A small circuit board on a casting machine's ladler needs a housing on the side of an iron gear case, safe from die spray and knocks. This is the half that stays on the case.

From the lower front M5 thread in the case, the other threads are 180 mm up and 53 mm back. A lead leaves through the case wall 217 mm up and 57 mm back, in a 16 mm grommet. For the grommet's inner lip the wall has a recess 26 mm wide, 36 mm high and 12 mm deep, centred 3 mm above the lead. The board is 56 × 70 mm, centred 100 mm up and 26.5 mm back, with M3 holes on 48 × 52 mm. A steel conduit with an M16 fitting comes from below, 28 mm off the wall and 26.5 mm back. A removable cover closes front, outside and rear. It is 260 mm high, starts 21 mm below the datum, and has inner faces 23 mm ahead, 76 mm behind and 52 mm off the wall. Its two M4 screws enter from the rear, 21 mm off the wall, 10 and 170 mm up. 200 a year.

The cover brings three sides, so the base supplies the back, top and bottom. One piece of 2 mm DC01, laser-cut with three bends, does it.

Top and bottom flanges are 51 mm deep, 1 mm short of the cover's outer wall, so the cover slides over them without binding. A third flange, 30 mm deep, stands at the rear just inside the cover. It holds two clinch nuts for the M4 screws, since a 2 mm sheet has too little thread. The front stays open, which gives a hand room to wire the board.

The back has four 5.5 mm holes for the case screws. Four pressed standoffs keep the board 6 mm off the sheet, so nothing has to be held behind it. The grommet's 16 mm hole lines up with the lead's way through the wall. The conduit's hole is in the bottom, where spray can't run in.

Left bare, the top would let spray in. Between its flange and the cover there are gaps of 1 mm outside, 0.5 mm in front and up to 2.1 mm at the rear. A bead of neutral-cure silicone, 5 mm wide, closes these three joints whenever the cover goes on; the bottom joints stay open as a drain. To open the box, a fitter cuts the bead with a knife, and scrapes off what is left before laying the next one. Along the case wall, the top's bend leaves a groove 3 mm wide at its mouth. It leads into the wall's recess, which reaches 2 mm above the flat of the back, and at its rear end through the relief between the bends into the box. The same silicone fills this groove from end to end, and the relief with it, once the base is screwed on. All of it is laid at assembly, so the model has it only as a comment.

The model, in build123d:

```python
"""Box base.

x runs toward the case, whose wall is at x = -104, y up and z toward the front.
The brief's datum, the lower front M5 thread, lies at (-104, -20, -35).
"""

import math
from build123d import *

def tan(angle):
    return math.tan(math.radians(angle))


REAR = (0, 180, 0)
DOWN = (90, 0, 0)
LEFT = (0, -90, 0)
HANG = (Align.CENTER, Align.CENTER, Align.MAX)


def places(way, *points):
    return [Location(point, way) for point in points]


def lifted(holes, by):
    """The same places, moved out along each hole's axis."""
    return [hole * Pos(0, 0, by) for hole in holes]


CLEAR = {2: 2.4, 3: 3.4, 4: 4.5, 5: 5.5, 6: 6.6, 8: 9, 10: 11, 12: 13.5}
SHEET, BEND = 2, 1  # all covers: thickness, inside radius
FOLD = SHEET + BEND
CASE_HALF = 104
DUCT_MOUTH = Location((-CASE_HALF, 200, -92), LEFT)
GROMMET_HOLE, GROMMET = DUCT_MOUTH * Pos(0, -3, 0), (16, 12, 21, 2)  # where the board's lead leaves the box through the case wall: hole, bore, outside, lip
FITTING_THREAD = 16
BOX_OUTER, BOX_BOTTOM, BOX_TOP, BOX_REAR, BOX_FRONT = -158, -41, 219, -113, -10
BOX_MIDDLE = (BOX_REAR + BOX_FRONT) / 2
BOX_SCREWS = places(LEFT, *((-CASE_HALF, y, z) for y in (-20, 160) for z in (-35, -88)))  # M5
BOX_LID_SCREWS = places(REAR, *((-125, y, BOX_REAR + SHEET) for y in (-10, 150)))  # M4
CLINCH = (5.4, 0.9, 7.9, 2)  # their nuts: shank, its length, body, its height
BOX_FITTING = Location((-132, BOX_BOTTOM, BOX_MIDDLE), DOWN)
BOARD_HOLES = (48, 52)
STANDOFF = (4.2, 8)
BOARD = Location((-CASE_HALF - STANDOFF[1], 80, BOX_MIDDLE), LEFT)
BOARD_SCREWS = [BOARD * Pos(x * BOARD_HOLES[0] / 2, y * BOARD_HOLES[1] / 2, 0) for x in (-1, 1) for y in (-1, 1)]  # M3


def drill(holes, d, depth):
    with Locations(*holes):
        Cylinder(d / 2, depth, align=HANG, mode=Mode.SUBTRACT)


def inset(corners, offsets):
    """The corners of an anticlockwise outline after each edge has moved inward by its offset."""
    points = [Vector(*corner) for corner in corners]
    ways = [(b - a).normalized() for a, b in zip(points, points[1:] + points[:1])]
    normals = [Vector(-way.Y, way.X) for way in ways]
    out = []
    for k, point in enumerate(points):
        (n, a), (m, b) = (normals[k - 1], offsets[k - 1]), (normals[k], offsets[k])
        cross = n.X * m.Y - n.Y * m.X
        out.append((point.X + (a * m.Y - b * n.Y) / cross, point.Y + (b * n.X - a * m.X) / cross))
    return out


def flange(start, end, out, way, height, over=(0, 0), thick=SHEET, radius=BEND):
    """A square bend and its leg. The bend begins at the line start to end on the sheet's outer face, which runs on
    toward out; the leg stands along way, and reaches past the bend's two ends by over."""
    start, end, out, way, outer = Vector(start), Vector(end), Vector(out), Vector(way), thick + radius
    plane = Plane(start, x_dir=out, z_dir=out.cross(way))
    along = (end - start).normalized()
    with BuildPart() as bent:
        with BuildSketch(plane):
            with Locations((0, outer)):
                Circle(outer)
                Circle(radius, mode=Mode.SUBTRACT)
            Rectangle(outer, outer, align=Align.MIN, mode=Mode.INTERSECT)
        extrude(amount=(end - start).length, dir=along)
        with BuildSketch(Plane(start - along * over[0], x_dir=out, z_dir=plane.z_dir)):
            with Locations((radius, outer)):
                Rectangle(thick, height - outer, align=Align.MIN)
        extrude(amount=(end - start).length + sum(over), dir=along)
    return bent.part


def tray(plane, corners, heights, thick=SHEET, radius=BEND):
    """A sheet with its outer face on the plane and a flange of that height behind each edge of its outline.
    Neighbouring flanges meet at their inner edges, ready for welding, with a relief between their bends."""
    outer = thick + radius
    flat = [Vector(*p) for p in inset(corners, [outer if height else 0 for height in heights])]
    ways = [(b - a).normalized() for a, b in zip(flat, flat[1:] + flat[:1])]
    reliefs = [0.5 if heights[k - 1] and heights[k] else 0 for k in range(len(flat))]
    closes = [relief and relief + radius * tan(ways[k - 1].get_angle(ways[k]) / 2) - 0.1 for k, relief in enumerate(reliefs)]
    with BuildPart() as sheet:
        with BuildSketch(plane):
            Polygon(*flat, align=None)
        extrude(amount=-thick)
        for k, height in enumerate(heights):
            if height:
                after = (k + 1) % len(flat)
                ends = plane.from_local_coords(flat[k] + ways[k] * reliefs[k]), plane.from_local_coords(flat[after] - ways[k] * reliefs[after])
                add(flange(*ends, (ends[1] - ends[0]).normalized().cross(plane.z_dir), -plane.z_dir, height, (closes[k], closes[after]), thick, radius))
    return sheet.part


def rectangle(x, y):
    return [(x[0], y[0]), (x[1], y[0]), (x[1], y[1]), (x[0], y[1])]


with BuildPart() as base:
    # At assembly, neutral-cure silicone fills the groove between the top's bend and the case, with the relief at its rear end;
    # a bead 5 wide closes the top's three joints with the cover, each time that this goes on
    depth = -CASE_HALF - BOX_OUTER - FOLD
    add(tray(Plane((-CASE_HALF, 0, 0), (0, 0, -1), (1, 0, 0)), rectangle((-BOX_FRONT + SHEET + 0.5, -BOX_REAR - SHEET), (BOX_BOTTOM, BOX_TOP)), [depth, 30, depth, 0]))
    drill(lifted(BOX_SCREWS, SHEET), CLEAR[5], SHEET)
    drill(lifted([GROMMET_HOLE], SHEET), GROMMET[0], SHEET)
    drill(BOX_LID_SCREWS, CLINCH[0], SHEET)
    drill(lifted(BOARD_SCREWS, SHEET - STANDOFF[1]), STANDOFF[0], SHEET)
    drill([BOX_FITTING], FITTING_THREAD + 0.3, SHEET)

result = base.part
```
